The hand of a robot arm turns on a spindle in two angular-contact bearings, 25 x 37 x 7 mm, mounted back to back. The pair must run without play while it carries 15 kg held 114 mm ahead of it.

In the housing, a rib 1.50 mm thick keeps the outer rings apart; its opening is 33 mm across. On the spindle, 25 mm in diameter, a nut clamps the inner rings together. Your part goes between those inner rings and sets the preload. The rings' flat faces reach out to 28.8 mm diameter, and beyond that the outer rings and balls begin. It turns with the spindle, inside a closed and greased housing. Forty are needed a year.

Back-to-back bearings are preloaded by drawing their inner rings closer than the outer ones. The piece is therefore a plain ring slightly thinner than the 1.50 mm rib: 1.48 mm. When the nut closes the last 0.02 mm, the play is gone and the bearings press on each other.

Everything depends on that thickness and on parallel faces. The blank is laser-cut from 42CrMo4 plate, then both faces are ground to size. A fixed 1.48 mm would not secure the preload, though: at a general tolerance of ±0.1 mm the rib alone may be out by five times the 0.02 mm, which would leave play or overload the balls. So each ring is ground to its own housing and bearings, and stays with them. Before the last grinding, measure the rib of the housing that the ring is for, and how far each bearing's inner ring stands proud of its outer one or behind it, with the play taken up. Then grind the ring 0.02 mm thinner than the gap that these leave between the inner rings, to within 0.005 mm; it is 1.48 mm only if the rib is true and the rings are flush. Steel also keeps the setting under the nut's force, where a softer ring might creep.

The bore is 25.3 mm, so it slips over the spindle without locating on it. The outside is 28 mm. At 28.6 mm it would use nearly all of the inner rings' faces, but would not surely stay clear of the outer rings. The loose bore lets the ring sit 0.15 mm off centre; its edge would then reach 14.45 mm from the axis, where the inner rings end at 14.4 mm, and only about 0.01 mm of end gap would keep it from rubbing. At 28 mm the edge reaches 14.15 mm, and even with bore and outside each 0.2 mm over size, as the general tolerance allows, only 14.35 mm. The model below shows the ring 1.48 mm thick, for a true rib and flush rings.

CAD program (FreeCAD, mm):

```python
"""Roll spacer. Ground thinner than the gap measured between the inner rings, so that the nut preloads the bearings back to back.
Drawn for a true rib and flush rings.
z runs forward along the spindle from the wrist's hinge axis, so the ring starts at z = 133.5."""

import FreeCAD as App
import Part
from FreeCAD import Vector

ROLL_PRELOAD = 0.02
ROLL_BEARING = (25, 37, 7)
ROLL_BEARING_X = (126.5, 135)

low = ROLL_BEARING_X[0] + ROLL_BEARING[2]
high = ROLL_BEARING_X[1] - ROLL_PRELOAD

# Even off centre, its edge stays within the inner rings' faces
spacer = Part.makeCylinder(28 / 2, high - low, Vector(0, 0, low))
bore = Part.makeCylinder((ROLL_BEARING[0] + 0.3) / 2, high - low + 2, Vector(0, 0, low - 1))

result = spacer.cut(bore)
Part.show(result)
```
